A gear at the top of this spindle has to turn an insulating tube below it, to and fro, with up to 20 N m. Heights are measured from the tube's top end. The tube has a 30 mm bore and is 50 mm outside; an 8 mm cross pin goes through it at -30 mm. From 0 to 88 mm a separate bronze sleeve, bored 40 mm, turns on the spindle. The gear's hub is bored 30 mm, sits from 164 to 186 mm and takes an 8 x 7 x 18 mm round-ended key centred at 175 mm. The key lies in the plane of the cross pin. From 187 to 207 mm the spindle runs in a 30 mm bush in the housing. Everything is in transformer oil. Make 300 a year.

All the neighbours are round and on one axis, so the spindle is a turned shaft, 267 mm long. C45 is ample: at 20 N m the key presses with 20,000 / 15 = 1,330 N on 10 x 3 mm, or 44 MPa.

From below, 60 mm at 29.7 mm diameter slips into the tube and is drilled across for the pin. The step to 39.94 mm rests on the tube's end and is the journal for the bronze sleeve. A 48 mm collar begins 0.5 mm above that sleeve, so the sleeve is not clamped, and ends at 164 mm as a 9 mm shoulder under the gear's hub. Above it, one diameter of 29.94 mm serves both hub and bush. The key's seat is 4 mm deep.

CAD program (OpenSCAD, mm):

```openscad
// Coarse spindle. z = 0 lies 131 mm above the tube's top end.

$fn = 96;

PLAY = 0.06;
TUBE_PLAY = 0.3;
CROSS_PIN_D = 8;
SPINDLE_D = 30;
KEY_W = 8;
KEY_H = 7;
KEY_L = 18;
KEY_DEPTH = 4;
TUBE_TOP = 705;
COARSE_TUBE_D = 50;
COARSE_TUBE_BORE = 30;
SPINDLE_PIN_Z = 675;
HOUSING_Z = 765;
HOUSING_H = 140;
HOUSING_TOP = HOUSING_Z + HOUSING_H;
SPINDLE_BOSS_H = 3;
GEAR_Z = 836;
STAR_FROM = 33;
STAR_T = 10;
GEAR_W = 12;
PINION_FROM = STAR_FROM + STAR_T;
PINION_TO = PINION_FROM + GEAR_W;

// A place whose own z points outward and whose own x points down.
module radial(r, z = 0) {
    translate([r, 0, z]) rotate([0, 90, 0]) children();
}

module key_seat(shaft_d, z) {
    radial(shaft_d / 2 - KEY_DEPTH, z) children();
}

// The (r, z) points of a shoulder at z, chamfered at its outer edge.
function shoulder(d, next_d, z, edge) =
    next_d > d
        ? [[d / 2, z], [next_d / 2 - edge, z], [next_d / 2, z + edge]]
        : [[d / 2, z - edge], [d / 2 - edge, z], [next_d / 2, z]];

// A shaft from z upward through steps [diameter, up to], chamfered at both ends and at its shoulders.
module stepped(z, steps, lead = 1, edge = 0.5) {
    first_r = steps[0][0] / 2;
    last = steps[len(steps) - 1];
    rotate_extrude()
        polygon([
            [0, z], [first_r - lead, z], [first_r, z + lead],
            for (i = [0 : len(steps) - 2])
                each shoulder(steps[i][0], steps[i + 1][0], steps[i][1], edge),
            [last[0] / 2, last[1] - lead], [last[0] / 2 - lead, last[1]], [0, last[1]]
        ]);
}

// A hole from its place inward.
module drill(d, depth) {
    translate([0, 0, -depth]) cylinder(d = d, h = depth);
}

// A round-ended bar between two centres.
module oval(x0, x1, width, z0, z1) {
    translate([0, 0, z0])
        linear_extrude(z1 - z0)
            hull()
                for (x = [x0, x1])
                    translate([x, 0]) circle(d = width);
}

module keyway(straight = KEY_L - KEY_W) {
    oval(-straight / 2, straight / 2, KEY_W, 0, 2 * KEY_H);
}

module coarse_spindle() {
    difference() {
        stepped(TUBE_TOP - 60 - GEAR_Z, [
            [COARSE_TUBE_BORE - TUBE_PLAY, TUBE_TOP - GEAR_Z],
            [40 - PLAY, 0.5 - PINION_FROM],
            [48, STAR_FROM],
            [SPINDLE_D - PLAY, HOUSING_TOP + SPINDLE_BOSS_H + 4 - GEAR_Z]
        ]);
        key_seat(SPINDLE_D, (STAR_FROM + PINION_TO) / 2) keyway();
        radial(COARSE_TUBE_D / 2, SPINDLE_PIN_Z - GEAR_Z) drill(CROSS_PIN_D, COARSE_TUBE_D);
    }
}

coarse_spindle();
```
